- A push-on lever for a small servo, giving a rod attachment on any of four sides.
- Output shaft, measured down from its end in mm: 20-tooth serration, Ø3.6 crests and Ø3.2 roots, from 0.2 to 2.8; central hole Ø1.25 x 3.7 for a 1.5 x 4 screw, head Ø2.7.
- Housing: top face at 2.9; a round boss rises to 1.85, its near side 3.3 from the axis. The lever passes over it.
- Rods: 0.8 wire with a Z-bend, at 6.7 from the axis, and a shorter choice on each side.
- Load: 0.059 N m at stall, so 8.8 N at 6.7. Damp air.
- 300,000 a year, one with every servo.

Four equal arms give the rod its choice of sides. Each has 0.95 mm holes at 4.7 and 6.7 mm, which pass the Z-bend of a 0.8 mm wire.

I mould it in plain nylon, which gives a little as it is pushed onto the serration; the socket is 0.03 mm under size for grip. The arms are 3.6 mm wide and 0.8 mm thick. At the hub's edge the stall load bends them with 8.8 x 3.95 = 35 N mm, about 20 MPa, while damp nylon bears about 45.

The hub is 5.5 mm across, so it passes the boss 3.3 mm from the axis with about 0.5 mm to spare. It is 3.0 mm high with a socket 2.1 mm deep. The 0.9 mm left seats the screw's head, and the arms lie above the shaft's end, clear of the boss.

CAD program (build123d, mm):

```python
"""Cross horn."""

import math
from build123d import *

DRAFT = 0.6
EDGE, BREAK = 0.2, 0.1
SPLINE_D, SPLINE_ROOT_D, SPLINE_TEETH, SPLINE_PRESS = 3.6, 3.2, 20, 0.03
HORN_HUB_D, HORN_HOLE, ARM_THICK = 5.5, 1.6, 0.8
LOW_HUB = 3
LOW_SOCKET = 2.1
ROD_HOLE, ROD_PITCH, ROD_EDGE = 0.95, 2, 1.3  # passes the Z-bend of a 0.8 push rod
CROSS_REACH, CROSS_WIDTH, CROSS_TIP_R = 8, 3.6, 1.5
ON_BASE = (Align.CENTER, Align.CENTER, Align.MIN)
HANGING = (Align.CENTER, Align.CENTER, Align.MAX)


def polar(radius, angle):
    return radius * math.cos(math.radians(angle)), radius * math.sin(math.radians(angle))


def lean(height, draft=DRAFT):
    return height * math.tan(math.radians(draft))


def level(z):
    return Plane.XY.offset(z)


def serrated(crest_d, root_d, teeth):
    with BuildSketch(mode=Mode.PRIVATE) as serration:
        Polygon(*[polar((crest_d, root_d)[k % 2] / 2, k * 180 / teeth) for k in range(2 * teeth)], align=None)
    return serration.sketch


def spline_outline(less=0):
    """The output shaft's serration, with both diameters reduced by less."""
    return serrated(SPLINE_D - less, SPLINE_ROOT_D - less, SPLINE_TEETH)


def horn(arms, directions, reach, height, socket):
    """The horn upside down from its place on the shaft: the arms on z = 0, the hub's socket upward."""
    radii = [r for k in range(10) if (r := reach - ROD_EDGE - k * ROD_PITCH) > HORN_HUB_D / 2 + ROD_HOLE]
    with BuildPart() as hub:
        Cone(HORN_HUB_D / 2, HORN_HUB_D / 2 - lean(height), height, align=ON_BASE)
        fillet(hub.edges().filter_by(GeomType.CIRCLE), EDGE)
    with BuildPart() as body:
        extrude(arms, ARM_THICK, dir=(0, 0, 1))
        fillet(body.edges().group_by(Axis.Z)[0], EDGE)
        add(hub.part)
        extrude(level(height) * spline_outline(SPLINE_PRESS), -socket, mode=Mode.SUBTRACT)
        with Locations((0, 0, height)):
            Hole(HORN_HOLE / 2)
            Cone(SPLINE_ROOT_D / 2 - BREAK, SPLINE_D / 2 + BREAK / 2, EDGE + BREAK, align=HANGING, mode=Mode.SUBTRACT)
        with Locations(*[polar(r, angle) for r in radii for angle in directions]):
            Hole(ROD_HOLE / 2)
    return body.part


with BuildSketch() as arms:
    for angle in (0, 90):
        RectangleRounded(2 * CROSS_REACH, CROSS_WIDTH, CROSS_TIP_R, rotation=angle)

result = horn(arms.sketch, (0, 90, 180, 270), CROSS_REACH, LOW_HUB, LOW_SOCKET)
```
